A lifting tool and a temperature probe need a parking place on the back of a laboratory heater.

- The rear wall is upright sheet, with two 3.3 mm holes 23 mm apart on a level line. Their midpoint is the datum.
- The tool is a rod 7.94 mm in diameter and 135 mm long, weighing 0.5 N, with a 16 mm ball knob. It lies level along the wall. A groove, 2 mm wide and 0.7 mm deep, runs round it 44 mm from the knob end.
- The tool must not slide out when the heater is carried, yet come free with one hand.
- The probe is 5 mm in diameter and lies beside the tool, clear of its knob.
- Nothing may stand more than 25 mm off the wall.
- It is wiped with 70% ethanol. 1,500 a year.

Two cheeks with holes hold both rods, so the part is a U, 44 mm wide and 28 mm high. It is laser cut and folded from 0.9 mm stainless 304, which ethanol doesn't harm. At 18 mm deep it is shallower than wide, and the second leg can be folded without striking the first.

The tool's holes are 8.5 mm, 0.56 mm larger than the rod. The groove drops onto the cheek nearer the knob, where it stops the rod from sliding. Lifting the knob by about 2 mm frees it. Lifted to its stop, the groove catches the top of the hole instead, so the hand pulls while it lifts.

The tool's axis is 11 mm off the wall, so the knob clears the wall by 3 mm. The probe's 5.5 mm holes are 13.5 mm higher, which leaves at least 3 mm between probe and parked knob.

Two 3.3 mm holes in the back take blind rivets. The cheeks' outer corners are rounded to 4 mm, since hands reach here unseen.

The part in build123d (millimetres):

```python
"""Tool bracket, lying on its back: the origin is the datum on the wall's face, y points up the wall and z away from it."""

from build123d import *

BRACKET = (44, 28)
BRACKET_DEEP = 18
BRACKET_R = 4
RIVET_PITCH, RIVET_HOLE = 23, 3.3
TOOL_HOLE, TOOL_HOLE_D, PROBE_HOLE, PROBE_HOLE_D = (-6.5, 11), 8.5, (7, 11), 5.5
THIN, THIN_R = 0.91, 1  # the sheet, and the inner radius of its bends
CUT = Mode.SUBTRACT


def folded(points, t, r):
    """The section of a bent sheet whose middle runs through the points."""
    with BuildSketch() as strip:
        with BuildLine():
            FilletPolyline(*points, radius=r + t / 2)
        trace(line_width=t)
    return strip.sketch


x = (BRACKET[0] - THIN) / 2
with BuildPart() as bracket:
    with BuildSketch(Plane.XZ):
        add(folded([(-x, BRACKET_DEEP), (-x, THIN / 2), (x, THIN / 2), (x, BRACKET_DEEP)], THIN, THIN_R))
    extrude(amount=BRACKET[1] / 2, both=True)
    fillet(bracket.edges().filter_by(Axis.X).group_by(Axis.Z)[-1], BRACKET_R)
    with GridLocations(RIVET_PITCH, 0, 2, 1):
        Hole(RIVET_HOLE / 2)
    with BuildSketch(Plane.YZ):
        for at, d in ((TOOL_HOLE, TOOL_HOLE_D), (PROBE_HOLE, PROBE_HOLE_D)):
            with Locations(at):
                Circle(d / 2)
    extrude(amount=BRACKET[0], both=True, mode=CUT)

result = bracket.part
```
